An overhead arm, from which a mannequin hangs while it is dressed, slides up and down on this mast inside a column of 59 mm bore.

Datum: the mast's lower end, arm lowered.

- A sliding shoe plugs into the lower end and takes an M4 screw from the arm's far side, 12 mm up.
- The column's guide, bored to suit, spans 711 to 776 mm.
- The arm's hub is bonded on from 778 to 806 mm, and its lid at 915 mm, the top.
- The mast rises by up to 337 mm, where a stop screw with an 8.5 mm head must meet the guide's lower end.
- A 10 mm locking pin in the column, at 587 mm, comes in at right angles to the arm. It must hold the mast every 25 mm of rise, up to 325 mm.

The load is 350 N hanging 360 mm from the mast's axis, plus a 7 kg arm. It slides dry. 100 a year.

Bending rules: 350 N x 360 mm = 126 N m, plus some 10 for the arm itself. A tube of 40 mm with a 5 mm wall has 4,295 mm³ and sees 32 MPa. Aluminium 6061-T6 takes that easily and keeps the part that the fitter lifts by hand light.

The 5 mm wall also serves the holes. The straight part of the pin carries 420 N on 10 x 3.5 mm, 12 MPa, and the M5 stop screw finds a full diameter of thread. Fourteen holes of 10.5 mm run from 587 mm down to 262 mm, one for each 25 mm of rise. They face the pin, at right angles to the arm, so they lie on the neutral line of the bend and cost little strength.

The stop screw sits opposite, at about 370 mm, where its head meets the guide after 337 mm. The shoe's screw has a 4.5 mm hole.

Drawn tube is sawn to 915 mm and drilled in a jig. Hard anodising lets it slide dry in the guide without scoring.

The part in build123d (millimetres):

```python
"""Mast."""

from build123d import *

LIFT_STROKE = 150
COLUMN_TOP = 1550
HEAD_TOP = 1694
MAST_D = 40
MAST_WALL = 5
GUIDE_L = 60
MAST_PLAY = 2
ARM_LIFT = 100
MAST_TAIL = 370
SHOE_SPIGOT = 24
MAST_PITCH, MAST_HOLE, MAST_STOP_HEAD = 25, 10.5, 8.5  # an index plunger behind the column holds the arm up, in any of the mast's holes
PLUNGER_Z = 1366
LENGTHS = {"waist": ("waist to hip", "belly", 42, 30), "chest": ("bust to waist", "waist", -42, 30), "shoulder": ("shoulder height", "chest", 42, 25)}  # axis, level below, y of the screw, stroke
UP = (0, 0, 1)
BACK = (-1, 0, 0)
ON_END = (Align.CENTER, Align.CENTER, Align.MIN)
CLEAR = {2.5: 2.9, 3: 3.4, 4: 4.5, 5: 5.5, 6: 6.6, 8: 9, 12: 13}


def facing(point, way):
    """A place whose z points that way."""
    return Plane(point, z_dir=way).location


def drill(spots, way, d, depth):
    with Locations(*[facing(p, way) for p in spots]):
        Cylinder(d / 2, depth, align=ON_END, mode=Mode.SUBTRACT)


def ring(outside_d, bore, height):
    with BuildPart() as part:
        Cylinder(outside_d / 2, height, align=ON_END)
        drill([(0, 0, 0)], UP, bore, height)
    return part.part


ARM_TRAVEL = LIFT_STROKE + sum(axis[3] for axis in LENGTHS.values()) + ARM_LIFT
MAST_STOP_Z = COLUMN_TOP - GUIDE_L - ARM_TRAVEL - MAST_PLAY - MAST_STOP_HEAD / 2
MAST_Z = round(MAST_STOP_Z) - MAST_TAIL

with BuildPart() as mast:
    add(ring(MAST_D, MAST_D - 2 * MAST_WALL, HEAD_TOP - MAST_Z))
    drill([(MAST_D / 2, 0, SHOE_SPIGOT / 2)], BACK, CLEAR[4], 2 * MAST_WALL)
    drill([(0, -MAST_D / 2, MAST_STOP_Z - MAST_Z)], (0, 1, 0), 5, 2 * MAST_WALL)
    drill([(0, MAST_D / 2, PLUNGER_Z - rise - MAST_Z) for rise in range(0, ARM_TRAVEL, MAST_PITCH)], (0, -1, 0), MAST_HOLE, 2 * MAST_WALL)

result = mast.part
```
